To measure a press drive's force, this ring alone carries the joint between a steel front block and an aluminium housing, clamped with 560 kN while the drive adds or removes up to 400 kN. It sits in the block's 224 bore, 85.5 deep, round a 186 mm flange, and must hold the housing 0.5 mm off the block; the housing's own bore opens to 194 at that face, and a 4 mm pin stands 3 mm out of the seat's floor, 105 above the axis. Four strain gauges and a small socket, 4.8 mm high and facing straight down, are bonded round it 15 mm from the floor, away from the housing's thermal growth, and splashes must not pass between ring and bore. Yearly need: 150.

The ring has to be an even spring, so it is a plain turned tube of 42CrMo4 with both ends ground parallel. Its 86 mm length leaves the 0.5 mm gap. The 196 bore starts just outside the housing's mouth, so the end bears fully.

Between its lands the outside drops to 212, leaving an 8 mm wall. Preload gives 560 kN / 5,127 mm² = 109 MPa there; a full pull adds at most 78. With 400 kN removed, 160 kN still clamps the joint. The waist is 5.9 deep, so gauges and socket stay below the lands when the ring slides in.

A groove near the housing end, with a 219.5 floor, squeezes a 3 mm O-ring by a quarter. A 4.2 hole takes the pin, which sets the socket's angle.

The part in CadQuery (millimetres):

```python
"""Force ring."""

import math
import cadquery as cq

DRILL_POINT = 140
EDGE = 0.5
RING_L, RING_SEAT_D, RING_BORE, RING_PLAY = 86, 224, 196, 0.2
WAIST_Z, WAIST_L, WAIST_OD = 7, 68, 212
ORING_ID = 219.5
ORING_Z = 78
ORING_GROOVE_W = 4
RING_PIN_R = 105
RING_PIN_HOLE = (4.2, 4)


def ring_section(outer_d, inner_d, z, length):
    return cq.Workplane("XY", origin=(0, 0, z)).circle(outer_d / 2).circle(inner_d / 2).extrude(length)


def point_length(d):
    return d / 2 / math.tan(math.radians(DRILL_POINT / 2))


def drilled_hole(d, depth):
    """A drilled hole with its point, up from the front face at the pin's place."""
    return (
        cq.Workplane("XZ", origin=(0, RING_PIN_R, 0))
        .polyline([(0, 0), (d / 2, 0), (d / 2, depth), (0, depth + point_length(d))])
        .close()
        .revolve(360, (0, 0, 0), (0, 1, 0))
    )


result = (
    ring_section(RING_SEAT_D - RING_PLAY, RING_BORE, 0, RING_L)
    .faces("<Z or >Z")
    .edges()
    .chamfer(EDGE)
    .cut(ring_section(RING_SEAT_D, WAIST_OD, WAIST_Z, WAIST_L))  # the waist carries the gauges
    .cut(ring_section(RING_SEAT_D, ORING_ID, ORING_Z, ORING_GROOVE_W))
    .cut(drilled_hole(*RING_PIN_HOLE))  # the pin turns the ring so that the gauges' socket faces straight down
)
```
